Between a cutting torch and the aluminium clamp that holds it goes a part that slows the heat on its way into the lifter. The torch's barrel is 28 mm in diameter; the clamp is a slit ring of 32 mm bore, 44 mm outside diameter and 28 mm height, closed by one M5 screw. The clamp's grip must reach the barrel through this part, which must also stay in place when the screw is loosened to shift the torch. The flame burns from the nozzle's tip, 73 mm below the clamp's underside. Annual quantity is 300, one for each machine.

The part has to insulate, yet pass on a clamping force without creeping. Phenolic laminate does both and turns cleanly from tube; most thermoplastics would soften and lose grip near a flame. Its temperature in long cuts is still to be tested.

The body is 31.9 mm outside and 28.1 mm inside, which leaves a wall of 1.9 mm and 0.1 mm of play on each diameter for fitting by hand. A closed ring that stiff would hold the clamp off the barrel, so a 3 mm slit runs the full length. Closing on the barrel needs only π × 0.1 = 0.3 mm of it; the clamp's own 1.5 mm slit takes up both plays and closes by π × 0.2 = 0.6 mm.

The body is 28 mm long, the clamp's full height, so bare metal never touches the barrel. A flange of 38 × 3 mm rests on the clamp and keeps the sleeve from dropping through when the screw is loose. Small chamfers lead it into the clamp and the barrel into it.

The part in build123d (millimetres):

```python
"""Insulating sleeve."""

from build123d import *

LEAD_IN = 0.5
HOLDER_H = 28
TORCH_D = 28
CLAMP_BORE = 32
SLEEVE_FLANGE = (38, 3)
SLEEVE_SLIT = 3
SLEEVE_PLAY = 0.1
UP = Rot(0, 0, 0)
ON, UNDER = (Align.CENTER, Align.CENTER, Align.MIN), (Align.CENTER, Align.CENTER, Align.MAX)


def holes(points, way, d, depth):
    """Holes from points on a face that looks that way."""
    with Locations(*[Pos(p) * way for p in points]):
        Cylinder(d / 2, depth, align=UNDER, mode=Mode.SUBTRACT)


def lead_in(points, way, d, size=LEAD_IN):
    with Locations(*[Pos(p) * way for p in points]):
        Cone(d / 2, d / 2 + size, size, align=UNDER, mode=Mode.SUBTRACT)


def seats(points, way, d, depth):
    """Reamed or bored holes with a lead-in."""
    holes(points, way, d, depth)
    lead_in(points, way, d)


def block(dx, dy, z0, z1, at=(0, 0), mode=Mode.ADD):
    with Locations((*at, z0)):
        Box(dx, dy, z1 - z0, align=ON, mode=mode)


def half_section(points):
    """The half section (radius, z) of a turned piece."""
    with BuildSketch(Plane.XZ) as sketch:
        Polygon(*points, align=None)
    return sketch.sketch


(flange_d, flange_t), r = SLEEVE_FLANGE, (CLAMP_BORE - SLEEVE_PLAY) / 2
with BuildPart() as sleeve:
    revolve(half_section([(0, -HOLDER_H), (r - LEAD_IN, -HOLDER_H), (r, LEAD_IN - HOLDER_H), (r, 0), (flange_d / 2, 0), (flange_d / 2, flange_t), (0, flange_t)]), Axis.Z)
    seats([(0, 0, flange_t)], UP, TORCH_D + SLEEVE_PLAY, HOLDER_H + flange_t)
    block(SLEEVE_SLIT, flange_d, -HOLDER_H, flange_t, (0, -flange_d / 2), Mode.SUBTRACT)

result = sleeve.part
```
